An operator reads and sets a small pressure switch on the side of a machine arm. It needs a holder.

Datum: the arm plate's outer face, midway between two M4 threads that lie one above the other, 25 mm apart. The switch is 40 mm square, weighs 60 g and looks forward. Its back must lie 14 mm in front of the threads, centred on them in height, with its centre 36 mm out from the plate. The back has four M3 threads on a 25 mm square. Two hose barbs stand 12 mm out of it, 5.5 mm above and below its centre, and take 6 mm tube.

Keys are pressed with about 10 N. We'd also like it to survive a fitter's grab of 100 N on the switch; say what it really takes. Room air, wiped with alcohol, 40 a year.

A light angle of 1.52 mm steel is enough for 60 g and a key press. It is laser cut, bent once and zinc plated. One leg, 25 mm long, lies on the plate; the other stands out 56 mm, which ends level with the switch's outer side. The width of 40 mm matches the switch too.

A 25 mm hole in the standing leg lets both barbs and their tube through, with 3.4 mm holes at all four of the switch's threads around it. The heel has an 8 mm wide notch, so 32 mm of width is left at the bend.

There a force on the switch's centre, 36 mm out, reaches yield at 235 × (32 × 1.52² / 6) / 36 = about 80 N. At the switch's outer edge, 56 mm out, it is about 52 N. Both are well above a key press but short of the 100 N grab, so the switch must not be used as a handle. Thicker sheet would cure it at some weight.

CAD program (build123d, mm):

```python
"""Switch bracket.

The origin lies on the plate's outer face, 14 mm in front of the midpoint between its two M4 threads,
in the plane of the switch's back. x runs up, y back and z out from the plate.
SWITCH_HOLES, SWITCH_X and SWITCH_Z give the threads and this origin from another point of the arm.
"""

from build123d import *

CLEAR = {3: 3.4, 4: 4.5, 5: 5.5, 6: 6.6}
SWITCH_HOLES = [(51, -36), (76, -36)]  # M4
THIN = 1.52
SWITCH_ANGLE = (40, 25, 56, THIN, 1.5, 5)
SWITCH_X = 63.5
SWITCH_Z = -50
SWITCH_OUT = 36
SWITCH_PITCH = 25
SWITCH_EYE = 25
SWITCH_NOTCH = (8, 8)


def angle(width, fixed, standing, t, r, corner):
    """A bent angle with its heel on the x axis: the fixed leg along y, the other along z."""
    with BuildPart() as bent:
        with BuildSketch(Plane.YZ) as section:
            Polygon((0, 0), (fixed, 0), (fixed, t), (t, t), (t, standing), (0, standing), align=None)
            fillet(section.vertices().sort_by_distance((t, t, 0))[0], r)
            fillet(section.vertices().sort_by_distance((0, 0, 0))[0], r + t)
        extrude(amount=width / 2, both=True)
        fillet(bent.edges().filter_by(Axis.Z).group_by(Axis.Y)[-1], corner)
        fillet(bent.edges().filter_by(Axis.Y).group_by(Axis.Z)[-1], corner)
    return bent.part


blank = angle(*SWITCH_ANGLE)
wide, reach = SWITCH_NOTCH
with BuildPart() as bracket:
    add(blank)
    Box(wide, 2 * reach, 2 * reach, mode=Mode.SUBTRACT)
    with Locations(*[(x - SWITCH_X, z - SWITCH_Z) for x, z in SWITCH_HOLES]):
        Hole(CLEAR[4] / 2)
    with Locations(Plane.XZ.location * Pos(0, SWITCH_OUT)):
        Hole(SWITCH_EYE / 2)
        with GridLocations(SWITCH_PITCH, SWITCH_PITCH, 2, 2):
            Hole(CLEAR[3] / 2)

result = bracket.part
```
